- Needed: about 3 kPa of suction at 3.5 l/s, at 22,000 rpm, anticlockwise seen from above. This holds a robot to a window.
- Datum: motor axis; heights from the glass. Air comes from below.
- Motor shaft: 3 mm, knurled, end at z = 28.5 mm, shoulder at z = 35.8. The motor's bell is 28 mm across and begins at z = 36.8, in a tower with a 14.8 mm inner radius.
- Housing: roof at z = 37, wall at radius 38.2.
- A separate conical cover ring closes the underside: its inner face runs from z = 28.4 at radius 13.5 to z = 30.8 at radius 35. It is 1.2 mm thick and has three 1.52 mm holes at radius 24, at -38°, 82° and 202°.
- It must also draw some cooling air down past the motor, and must be balanced to G6.3 after fitting.
- Damp air; 50,000 a year.

At 22,000 rpm a 70 mm wheel has a tip speed of 81 m/s. Half of density times speed squared gives 3.9 kPa, enough for 3 kPa after losses. The rim stress is about 10 MPa, which suits injection-moulded PBT with 30 % glass.

Nine blades, 1.2 mm thick, trail by 66° from eye to rim. They are 5.2 mm high at the eye and 2.8 mm at the rim, so the passage doesn't widen too fast as its circumference grows. All stand on one side of a 1.4 mm plate and draw straight from the mould; their roots are rounded at 0.6 mm.

Three 1.5 mm pins centre the cover ring for welding. The hub's 2.97 mm bore presses on the shaft.

The back has nine low vanes near the tower's opening, which pull air past the motor. A raised land near the rim is there to be pared for balance.

The model, in build123d:

```python
"""Impeller."""

import math
from build123d import *

DRAFT, FINE_DRAFT, PRESS = 1, 0.6, 0.03
CASE_WALL = 1.8
GASKET_SQUEEZED = 1
DUCT_TOP = 23.2
DUCT_LID = DUCT_TOP + GASKET_SQUEEZED
FAN_BASE = DUCT_LID + CASE_WALL
TOWER_R = 16.6
FAN_SHAFT = 3
IMPELLER_R, IMPELLER_EYE, IMPELLER_PLATE, IMPELLER_TOP, BLADES, BLADE_THICK = 35, 13.5, 33.6, 35, 9, 1.2
BLADE_CURVE = [(IMPELLER_EYE + 0.8, 0), (24, 38), (IMPELLER_R - 0.8, 66)]  # radius, and the angle by which it trails
SHROUD_IN, SHROUD_OUT, SHROUD_THICK, SHROUD_PIN = 28.4, 30.8, 1.2, 1.5
ADD = Mode.ADD
CUT = Mode.SUBTRACT


def polar(r, angle, about=(0, 0)):
    return about[0] + r * math.cos(math.radians(angle)), about[1] + r * math.sin(math.radians(angle))


def rise(sketch, root, tip, draft=FINE_DRAFT, mode=ADD):
    """Extrudes a flat sketch from the height root to the height tip, narrowing toward the tip."""
    faces = [Pos(0, 0, root) * (f if (f.normal_at().Z > 0) == (tip > root) else -f) for f in sketch.faces()]
    return extrude(faces, abs(tip - root), taper=draft, mode=mode)


def blend(edges, z, r):
    """Rounds those of the edges that lie at the height z."""
    fillet(edges.filter_by_position(Axis.Z, z - 0.01, z + 0.01), r)


def rounds(spots, d):
    with BuildSketch() as sketch:
        with Locations(*spots):
            Circle(d / 2)
    return sketch.sketch


def pillars(spots, d, root, tip, mode=ADD, draft=FINE_DRAFT):
    """Round bosses or cored holes, d across at the root or mouth."""
    return rise(rounds(spots, d), root, tip, draft, mode)


def holes(spots, d, start, end):
    return pillars(spots, d, start, end, CUT, 0)


def turned(points, spots=((0, 0),), mode=ADD):
    """Revolves an outline of (radius, height) about an upright axis at each spot."""
    solid = Solid.revolve(Face(Wire.make_polygon([(r, 0, z) for r, z in points])), 360, Axis.Z)
    for spot in spots:
        add(Pos(*spot) * solid, mode=mode)


def hoop(inner, outer, root, tip, spots=((0, 0),)):
    """A round wall with draft on both faces."""
    lean = abs(tip - root) * math.tan(math.radians(DRAFT))
    turned([(inner - lean, root), (outer + lean, root), (outer, tip), (inner, tip)], spots)


def spokes(inner, outer, thick, count):
    with BuildSketch() as sketch:
        with PolarLocations((inner + outer) / 2, count):
            Rectangle(outer - inner, thick)
    return sketch.sketch


def shroud_face(r):
    return r, SHROUD_IN + (SHROUD_OUT - SHROUD_IN) * (r - IMPELLER_EYE) / (IMPELLER_R - IMPELLER_EYE)


IMPELLER_HUB, IMPELLER_BACK = 28.5, IMPELLER_TOP + 0.8
SHROUD_PINS = [polar(BLADE_CURVE[1][0], 120 * k - BLADE_CURVE[1][1]) for k in range(3)]

with BuildSketch() as blades:
    for k in range(BLADES):  # swept back from an anticlockwise turn
        SlotArc(Edge.make_three_point_arc(*(polar(r, 360 * k / BLADES - a) for r, a in BLADE_CURVE)), BLADE_THICK)
with BuildPart() as impeller:
    rise(blades.sketch, IMPELLER_PLATE, SHROUD_IN - 0.5)
    pillars(SHROUD_PINS, SHROUD_PIN + 1.1, IMPELLER_PLATE, SHROUD_IN)
    pillars([(0, 0)], 2 * IMPELLER_R + 4, IMPELLER_PLATE, IMPELLER_TOP, draft=0)
    blend(impeller.edges().filter_by(lambda e: e.length < 2 * IMPELLER_R), IMPELLER_PLATE, BLADE_THICK / 2)
    turned([shroud_face(IMPELLER_EYE - 1), shroud_face(IMPELLER_R), (IMPELLER_R, IMPELLER_BACK), (IMPELLER_R + 3, IMPELLER_BACK), (IMPELLER_R + 3, FAN_BASE), (IMPELLER_EYE - 1, FAN_BASE)], mode=CUT)
    bore = (FAN_SHAFT - PRESS) / 2
    turned([(bore, IMPELLER_HUB), (3.2, IMPELLER_HUB), (3.5, IMPELLER_PLATE - 1), (4.5, IMPELLER_PLATE), (5.2, IMPELLER_TOP), (4.6, IMPELLER_BACK), (bore + 0.3, IMPELLER_BACK), (bore, IMPELLER_BACK - 0.3)])
    holes([(0, 0)], 2 * bore, IMPELLER_PLATE, IMPELLER_TOP)
    r, tip = SHROUD_PIN / 2, shroud_face(BLADE_CURVE[1][0])[1] - SHROUD_THICK  # three pins centre the shroud for welding
    turned([(0, tip), (r - 0.2, tip), (r, tip + 0.3), (r, SHROUD_OUT), (0, SHROUD_OUT)], SHROUD_PINS)
    rise(spokes(TOWER_R - 1, TOWER_R + 7, 1, BLADES), IMPELLER_TOP, IMPELLER_BACK)  # vanes that draw the motor's cooling air
    hoop(IMPELLER_R - 4, IMPELLER_R - 1.5, IMPELLER_TOP, IMPELLER_TOP + 0.5)  # land that is pared to balance the wheel

result = impeller.part
```
